This terminal is used six times in a plug-in relay, so we need 600,000 a year. Four of them carry 5 A each from the socket to a flexible lead of 0.33 mm²; the other two bring in the supply.

Measure from the inner face of the base's floor. The socket takes a blade of 2.6 x 0.5 mm whose tip lies 8.8 outside that face. The floor is 1.8 thick and has a 2.7 x 0.5 slot, with a pocket of 3.6 x 1.8 round it on the outside. Inside, the terminals stand at 4.4 pitch in cells 3.6 wide, whose side walls end 2.6 above the floor. A taped coil begins 7.2 above it.

Unplugging pulls with 60 N, shared by fourteen blades. The cabinets are indoors.

The socket fixes the blade at 2.6 x 0.5, so I stamp it from 0.5 brass strip and plate it with silver. It goes in from inside: the 2.6 part passes the slot with 0.1 to spare in width, and the 2.7 root then fills it.

Shoulders 3.1 wide stop the blade from staying behind in the socket. Each blade sees 60 / 14 = 4.3 N, which on 2 x 0.2 x 0.5 mm² is 21 MPa. Ears staked out to 3.2 on the pocket's floor stop it from being pushed inwards.

Above the shoulders it narrows to 2.4 before the cell walls end. That leaves 2.0 of air to the next terminal. It ends 5.1 above the floor, 2.1 short of the coil.

A 1.0 hole takes the lead's strands. Beside it remain (2.4 - 1.0) x 0.5 = 0.7 mm², or 7 A/mm² at 5 A. The section beside the 1.2 wide eye near the tip is the same.

CAD program (FreeCAD, mm):

```python
"""Solder blade."""

import math

import FreeCAD as App
import Part
from FreeCAD import Vector

BLADE_W = 2.6
BLADE_T = 0.5
FLOOR = 1.6
CELL_X = -0.2
TIP, EYE_L, EYE_W = -7.2 - FLOOR, 3.1, 1.2
EYE_X = TIP + 2.4
RIVET_X = 3.5
ROOT_W = 2.7
WIRE_HOLE = 1
BLADE_END = RIVET_X + 1.6


def mirrored(half):
    return [(x, -y, r) for x, y, r in half] + half[::-1]


def stamp(wire):
    """The sheet's thickness of a profile drawn at its underside."""
    return Part.Face(wire).extrude(Vector(0, 0, BLADE_T))


def polygon(points):
    corners = [Vector(x, y, -BLADE_T / 2) for x, y in points]
    return Part.makePolygon(corners + corners[:1])


def outline(half):
    """A stamping's symmetric body."""
    body = stamp(polygon([(x, y) for x, y, _ in mirrored(half)]))
    for x, y, r in mirrored(half):
        if r:
            corner = [e for e in body.Edges if e.CenterOfMass.distanceToPoint(Vector(x, y, 0)) < 1e-4]
            body = body.makeFillet(r, corner)
    return body


def slot(x, length, width):
    """A round-ended slot along x, centred on (x, 0)."""
    r = width / 2
    c = length / 2 - r
    z = -BLADE_T / 2
    a, b = Vector(x - c, -r, z), Vector(x + c, -r, z)
    d, e = Vector(x + c, r, z), Vector(x - c, r, z)
    return stamp(Part.Wire([
        Part.LineSegment(a, b).toShape(),
        Part.Arc(b, Vector(x + c + r, 0, z), d).toShape(),
        Part.LineSegment(d, e).toShape(),
        Part.Arc(e, Vector(x - c - r, 0, z), a).toShape(),
    ]))


def blade_outline(head):
    root = CELL_X - FLOOR
    return [(TIP, BLADE_W / 2, 1.2), (root - 0.7, BLADE_W / 2, 0), (root, ROOT_W / 2, 0), (0, ROOT_W / 2, 0),
            (0, 1.55, 0), (1, 1.55, 0.3), (2, head / 2, 0.3), (BLADE_END, head / 2, 0.8)]


SOLDER_BLADE = blade_outline(2.4)

root = CELL_X - FLOOR

# ears spread over the floor of the pocket
ear_y = 3.2 / 2
neck_y = ear_y - 0.5 / math.tan(math.radians(55))
ears = stamp(polygon([(root, -ear_y), (root, ear_y), (root - 0.5, neck_y), (root - 0.5, -neck_y)]))

piece = outline(SOLDER_BLADE).fuse(ears).removeSplitter()
piece = piece.cut(slot(EYE_X, EYE_L, EYE_W))
piece = piece.cut(Part.makeCylinder(WIRE_HOLE / 2, BLADE_T + 2, Vector(RIVET_X, 0, -BLADE_T / 2 - 1)))

result = piece
Part.show(result)
```
